At the back of a towing robot, above the hitch, staff find its switches and charge socket. This part holds them.

Datum: robot's middle, floor; x across, z up.
- It mounts on the flat rear face of a steel plate, x ±103, z 166 to 305, with four M5 threads at x ±81, z 250 and 290.
- The hitch flange is bolted to the same face: x ±68, z 205 to 305.
- Seven devices with 22 mm barrels, gripping sheet up to 6 thick, all at z 342: x 128, 88, 45, -10, -55, -89 and -128. The largest body behind is 46 across.
- A cover in front is open from x -156 to 156, z 315 to 369. Its inner skin is 7.4 mm from the mounting face.
- Hand force: 100 N, push or pull, on any device.

60 a year; dust and splashes.

The devices sit above the plate that carries them, and the hitch flange fills the middle below. That gives a bar with two legs: 320 mm wide across the devices, z 309 to 374, with legs down to z 240 on both sides of the flange. The gap between the legs is 144 mm, 4 mm clear of the flange on each side and above.

The hardest case is a 100 N pull on an end device, with the near leg taking it all. It acts 52 mm above the upper screw and 47 mm outboard of it, a lever of 70 mm. Square to that lever, the leg is 54 mm wide at the screw, net of the hole. In 3 mm steel this is 7.0 N m / 81 mm3 = 86 MPa, so S235 is ample. Three millimetres also leaves 4.4 mm to the cover's skin.

It is one flat laser-cut piece with no bends. The 22.3 mm device holes and 5.5 mm screw holes come in the same cut, corners are rounded to 4 mm, and powder coat keeps off rust.

CAD program (CadQuery, mm):

```python
"""Operator panel, drawn flat: x to the robot's left, y up from the floor; the face at z = 3 lies on the steel plate."""

import cadquery as cq

CLEAR = {3: 3.4, 4: 4.5, 5: 5.5, 6: 6.6, 8: 9, 10: 11, 12: 13.5}  # ISO 273 clearance holes
CONTROL_Z, CONTROL_T, CONTROL_HOLE, CONTROL_SCREWS = 342, 3, 22.3, [(x, z) for x in (-81, 81) for z in (250, 290)]  # IEC 60947-5-1 holes
CONTROLS = {"start": 128, "reset": 88, "main": 45, "display": -10, "charge": -55, "sounder": -89, "release": -128}

half = [(72, CONTROL_Z - 33), (72, 240), (100, 240), (160, CONTROL_Z - 33), (160, CONTROL_Z + 32)]
panel = (
    cq.Workplane("XY")
    .polyline(half + [(-x, z) for x, z in reversed(half)])
    .close()
    .extrude(CONTROL_T)
    .edges("|Z")
    .fillet(4)
    .faces(">Z")
    .workplane(origin=(0, 0, 0))
    .pushPoints([(x, CONTROL_Z) for x in CONTROLS.values()])
    .hole(CONTROL_HOLE)
    .faces(">Z")
    .workplane(origin=(0, 0, 0))
    .pushPoints(CONTROL_SCREWS)
    .hole(CLEAR[5])
)

result = panel
```
